A forked steel hook swings on this pin in a pipe bender's frame. The pin must be tight in the frame while the hook stays free to turn under light friction.

All distances run forward from the rear face of the frame's tongue:
- The tongue is 10 mm thick and tapped M8 right through.
- The rear fork cheek lies against the tongue. It is 5.35 mm thick with a 10 mm bore.
- The front cheek spans 10.3 to 16.65 mm, with a 6.6 mm bore. Another part stands at 18.3 mm.
- A wave washer, 10.5 by 18 mm, sits behind the rear cheek. It is 2 mm high when free and solid at 0.8 mm, and should work at about 1.4 mm.
- Fitted from the rear only.
- The hook pulls with 4.15 kN square to the pin, shared by both cheeks.
- Damp sites. 5,000 a year.

The pin must seat on the tongue, not on the fork, so I make a stepped shoulder bolt. It is cold headed from 23MnB4, hardened to 28 HRC and zinc plated.

Behind the tongue a 9.85 mm shoulder carries the rear cheek. Its length is 5.35 + 1.4 = 6.75 mm, so full tightening always squeezes the washer to the same height. A 16 mm hexagon head, 5 mm high, holds the washer.

The M8 thread fills the tongue after a 2 mm relief. Beyond it a plain 6.45 mm pilot carries the front cheek. It is slim enough to pass through the tapped hole from the rear, and at 6.65 mm long it ends level with the cheek.

Half the load, 2,075 N at 3.48 mm from the tongue, bends the pilot with 7.2 N m. That is 274 MPa, well under the yield of about 640 MPa for hardened bolt steel.

The part in CadQuery (millimetres):

```python
"""Locator bolt. The shoulder seats on the tongue; the fork's cheeks turn on it and on the plain pilot.

Z = 0 is the underside of the head and forward is -Z, so the tongue's rear face lies at Z = -6.75.
"""

import math

import cadquery as cq

RUNNING = 0.15
TONGUE_T = 10
FORGE_STOCK = 1
LOCATOR_W = 23
FORK_PLAY = 0.3
CHEEK_BORE = 10
PILOT_BORE = 6.6
CHEEK_Z = LOCATOR_W / 2 - FORGE_STOCK
BOLT_D = 8
BOLT_NECK_D = 6.4
BOLT_NECK_L = 2
BOLT_FLATS = 16
BOLT_HEAD = 5
WAVE_GAP = 1.4
BOLT_SHOULDER = CHEEK_Z - (TONGUE_T + FORK_PLAY) / 2 + WAVE_GAP
PILOT_L = (LOCATOR_W - TONGUE_T + FORK_PLAY) / 2
HEX_RADIUS, HEX_CHAMFER, TIP_CHAMFER = 0.58, 0.07, 0.6  # the first two per size across flats


def hexagon(flats, height):
    prism = cq.Workplane("XY").polygon(6, flats / math.cos(math.pi / 6)).extrude(height)
    return (
        cq.Workplane("XY")
        .circle(flats * HEX_RADIUS)
        .extrude(height)
        .edges("%CIRCLE")
        .chamfer(flats * HEX_CHAMFER)
        .intersect(prism)
    )


def hex_bolt(flats, height, *steps):
    """A hexagon head over the steps (diameter, length) of its shank."""
    bolt = hexagon(flats, height)
    for diameter, length in steps:
        bolt = bolt.faces("<Z").workplane().circle(diameter / 2).extrude(length)
    return bolt.faces("<Z").edges().chamfer(TIP_CHAMFER)


result = hex_bolt(BOLT_FLATS, BOLT_HEAD, (CHEEK_BORE - RUNNING, BOLT_SHOULDER), (BOLT_NECK_D, BOLT_NECK_L),
                  (BOLT_D, TONGUE_T - BOLT_NECK_L), (PILOT_BORE - RUNNING, PILOT_L))
```
